I need one cross-member that does two jobs in a generator's double-wall diesel tank. Four per tank hold the inner tank 28 mm above the basin floor. Three more stiffen the inner tank's lid from below.

The inner tank is 730 mm wide outside and 722 inside. The basin is 810 wide, and leaked fuel must be able to run along it past the cross-members to a sensor. Under the lid, two posts meet each member, their outer faces 130 mm either side of the tank's centre line. Each post foot measures 40 mm along the tank and 35 across it. The posts end 28 mm below the lid.

The worst load is an air test at 0.3 bar, when up to 380 mm of lid length bears on one member. Everything lies in diesel or may do so. We need 8,400 a year.

A channel suits both jobs: flanges down it is a spacer, flanges up against the lid it is a rib. I cut it from 4 mm S235 and fold it 60 wide and 28 high, the height both places ask for. It stays bare, since it is welded in and lives with diesel.

The folds have an 8 mm outer radius, so the web keeps 44 mm of flat, enough for the 40 mm post foot. At 670 mm long it leaves 70 mm at each end in the 810 mm basin for a leak to pass.

In the air test the lid puts 0.03 × 380 = 11.4 N/mm on it. Over the 231 mm from post to tank wall that is 11.4 × 231²/8 = 76 N·m. The channel's section modulus is about 1,540 mm³, so the stress is 49 MPa. The lid alone bridges the last 26 mm to the wall.

The part in CadQuery (millimetres):

```python
"""Tank brace."""

import cadquery as cq

LINER = 4  # inner tank and basin
SPACER_W, SPACER_H = 60, 28
CELL_HALF = 365

width = SPACER_W
length = 2 * CELL_HALF - 60
depth = SPACER_H
t = LINER

channel = (
    cq.Workplane("XY", origin=(0, 0, -depth))
    .box(width, length, depth, centered=(True, True, False))
    .edges("|Y and >Z")
    .fillet(2 * t)
)
inside = (
    cq.Workplane("XY", origin=(0, 0, -depth))
    .box(width - 2 * t, length, depth - t, centered=(True, True, False))
    .edges("|Y and >Z")
    .fillet(t)
)

result = channel.cut(inside)
```
